Datum: centreline, outer face of the rear wall, underside of the floor.
- Open-topped body of a hand-held drill case. It carries three folding racks and 9 N of drills, and is gripped with oily fingers.
- Lid hinge: 2 mm pin, axis 1.1 mm behind the datum and 42 up. The lid's two knuckles are 18.4 long, centred 16.5 either side.
- Lid: 106.2 wide inside, corner radius 9, front inner face 179.1 forward. It seats on the rim at height 50.
- Catch: two 4.4 mm square windows in the lid's front tongue, 7 either side of centre, lower edges 35.45 up. Must hold 14 N.
- Rack pivots: 3.2 mm rivets through the side walls, 35.5 forward, 22.8 up; inner faces 103.8 apart.
- Longest drill ends 151 forward.
- The shut front rack needs support 80 forward, 12 left of centre, 2.7 up.
- 50,000 a year, workshop use.

The lid leaves room for a body of 105 x 178.5 mm with a 0.6 mm gap at the sides and front. It is 50 mm deep, too deep on 8 mm corners for a simple draw, so it is folded from 0.6 mm DC01 steel in a progressive die. The side walls wrap round all four corners and are spot-welded inside the end walls on 15 mm laps. Black paint follows.

- **Hinge:** three 14 mm knuckles are curled from the rear wall to a 2.2 mm bore, leaving 0.3 mm beside each lid knuckle.
- **Catch:** two pips stand 1.6 mm high, so 1.0 mm engages beyond the gap. Their 45° sides lead the lid on. The front wall is free between its laps and gives as they snap.
- **Grip:** six strips sunk 0.6 mm into each side leave five ribs.
- **Rack support:** a 2.1 mm boss in the floor.
- **Front seams:** a tab from each lap curls over the front wall's corner and ends flush, so the lid still seats.

The part in CadQuery (millimetres):

```python
"""Box."""

import cadquery as cq

T = 0.6  # sheet, and the inside radius of its bends
BEND = 2 * T  # outside radius
WIDTH, LENGTH, HEIGHT, CORNER = 105, 178.5, 50, 8
SEAM_X = 42.2  # half the width of the end walls
LAP = 15  # the side walls' laps are spot-welded inside both end walls
WRAP_Z, LAP_Z, FLOOR_CORNER, RELIEF = 0.3, T + BEND, 6.4, 1.5  # bend reliefs at the floor's corners
RIM_DROP, RIM_NOTCHES = 0.7, ((-31, 34), (-149, 31))  # two lower stretches in each side wall's rim: y, length
SEAM_TAB, SEAM_CURL = 4, 90  # a tab of each front lap is curled out over the front wall's corner, and ends flush so that the lid seats
PIP_X, PIP_Z, PIP_D, PIP_H = 7, 36.8, 1.2, 1.6
DIMPLE_Y, DIMPLE_Z, DIMPLE_D, DIMPLE_H = -40.5, 26.5, 2, 0.9
GRIP_Y, GRIP_Z, GRIP_L, GRIP_CORNER, GRIP_DEPTH = -137, 22, 43, 0.8, 0.6
RIBS, RIB_PITCH, RIB_W = 5, 4.5, 2.2  # the grip is sunk in strips, so that its ribs run out into the wall
REST_X, REST_Y, REST_D, REST_H = -12, -80, 4, 2.1  # a boss in the floor, under the rack's heavy end, keeps the front drills' points off it
PIVOT_Y, PIVOT_Z = -35.5, 22.8
WRAP_X, WRAP_YS = WIDTH / 2 - CORNER, (-T - CORNER, T + CORNER - LENGTH)
GRIP_ZS = [GRIP_Z + (k - RIBS / 2) * RIB_PITCH for k in range(RIBS + 1)]
PIN_D = 2
HINGE_Z = 42
KNUCKLE_L = 14
KNUCKLE_PITCH = 33
CURL = 290
HINGE_BORE, REAR_WALL = PIN_D + 0.2, HINGE_Z - 2.2
SLIT = 0.7  # punched beside the bent tabs
RIVET_D = 3.2
RIVET_HOLE = RIVET_D + 0.1


def curl(end, bore, angle, width):
    """A strip that runs on from the sheet's end, a workplane centred in its thickness, round a bore on the workplane's +y side."""
    radius = (bore + T) / 2
    return end.rect(width, T).revolve(angle, (0, radius), (-1, radius))


def emboss(sheet, base, height):
    """Presses a form with 45 degree walls out of the sheet; its base is drawn on the sheet's face."""
    form = base.extrude(height, taper=45)
    return sheet.union(form).cut(form.translate(base.plane.zDir * -T))


half, run, middle = WIDTH / 2, WRAP_YS[0] - WRAP_YS[1], -LENGTH / 2

# side wall, wrapped round both corners
side = (
    cq.Workplane("XY")
    .polyline([
        (WRAP_X - LAP, -T),
        (half, -T),
        (half, T - LENGTH),
        (WRAP_X - LAP, T - LENGTH),
        (WRAP_X - LAP, 2 * T - LENGTH),
        (half - T, 2 * T - LENGTH),
        (half - T, -2 * T),
        (WRAP_X - LAP, -2 * T),
    ])
    .close()
    .extrude(HEIGHT)
    .edges("|Z").edges(">>X[-2]").fillet(CORNER - T)
    .edges("|Z").edges(">X").fillet(CORNER)
)
for width, length, height in (
    (WIDTH, 2 * LENGTH, WRAP_Z),
    (WIDTH, run, BEND),
    (2 * WRAP_X, 2 * LENGTH, LAP_Z),
):
    side = side.cut(cq.Workplane("XY", origin=(0, middle, 0)).box(width, length, 2 * height))
for y, length in RIM_NOTCHES:
    side = side.cut(
        cq.Workplane("YZ", origin=(half, y, HEIGHT))
        .polyline([
            (-length / 2, 0),
            (length / 2, 0),
            (length / 2 - RIM_DROP, -RIM_DROP),
            (RIM_DROP - length / 2, -RIM_DROP),
        ])
        .close()
        .extrude(-T)
    )
side = side.cut(
    cq.Workplane("YZ", origin=(half, PIVOT_Y, PIVOT_Z)).circle(RIVET_HOLE / 2).extrude(-T)
)

# bend to the floor
side = side.union(
    curl(cq.Workplane("YZ", origin=(half - BEND, middle, T / 2)), 2 * T, 90, run - 2 * RELIEF)
)

tab_x = SEAM_X - SEAM_TAB / 2
tab_end = cq.Plane(origin=(tab_x, 1.5 * T - LENGTH, HEIGHT - BEND), xDir=(-1, 0, 0), normal=(0, 0, 1))
side = side.cut(
    cq.Workplane("XY", origin=(tab_x, T - LENGTH, HEIGHT)).box(SEAM_TAB + 2 * SLIT, 2 * BEND, 2 * BEND)
).union(curl(cq.Workplane(tab_end), 2 * T, SEAM_CURL, SEAM_TAB))

side = emboss(
    side,
    cq.Workplane("YZ", origin=(half, DIMPLE_Y, DIMPLE_Z)).circle(DIMPLE_D / 2 + DIMPLE_H),
    DIMPLE_H,
)
strip = (
    cq.Sketch()
    .rect(GRIP_L + 2 * GRIP_DEPTH, RIB_PITCH - RIB_W + 2 * GRIP_DEPTH)
    .vertices()
    .fillet(GRIP_CORNER + GRIP_DEPTH)
)
for z in GRIP_ZS:
    inside = cq.Plane(origin=(half - T, GRIP_Y, z), xDir=(0, 1, 0), normal=(-1, 0, 0))
    side = emboss(side, cq.Workplane(inside).placeSketch(strip), GRIP_DEPTH)

# floor
floor = (
    cq.Workplane("XY", origin=(0, middle, 0))
    .rect(2 * (WRAP_X + FLOOR_CORNER), run + 2 * FLOOR_CORNER)
    .extrude(T)
    .edges("|Z")
    .fillet(FLOOR_CORNER)
    .union(
        cq.Workplane("XY", origin=(0, middle, 0))
        .rect(WIDTH - 2 * BEND, run - 2 * RELIEF)
        .extrude(T)
    )
)

# end walls, folded up from the floor
box = (
    cq.Workplane("YZ", origin=(-SEAM_X, 0, 0))
    .polyline([
        (0, REAR_WALL),
        (0, 0),
        (-LENGTH, 0),
        (-LENGTH, HEIGHT),
        (T - LENGTH, HEIGHT),
        (T - LENGTH, T),
        (-T, T),
        (-T, REAR_WALL),
    ])
    .close()
    .extrude(2 * SEAM_X)
    .edges("|X").filter(lambda e: T / 2 < e.Center().z < BEND).fillet(T)
    .edges("|X").edges("<Z").fillet(BEND)
    .union(floor)
    .cut(
        cq.Workplane("XY", origin=(0, -LENGTH, HEIGHT))
        .pushPoints([(-SEAM_X, 0), (SEAM_X, 0)])
        .box(2 * (SEAM_TAB + SLIT), 2 * BEND, 2 * BEND)
    )
    .union(side)
    .union(side.mirror("YZ"))
)

box = emboss(
    box,
    cq.Workplane("XY", origin=(REST_X, REST_Y, T)).circle(REST_D / 2 + REST_H),
    REST_H,
)
for x in (-PIP_X, PIP_X):
    box = emboss(
        box,
        cq.Workplane("XZ", origin=(x, -LENGTH, PIP_Z)).circle(PIP_D / 2 + PIP_H),
        PIP_H,
    )
for x in (-KNUCKLE_PITCH, 0, KNUCKLE_PITCH):
    box = box.union(
        cq.Workplane("XY", origin=(x, -T / 2, REAR_WALL))
        .rect(KNUCKLE_L, T)
        .extrude(HINGE_Z - REAR_WALL)
    ).union(curl(cq.Workplane("XY", origin=(x, -T / 2, HINGE_Z)), HINGE_BORE, CURL, KNUCKLE_L))

result = box
```
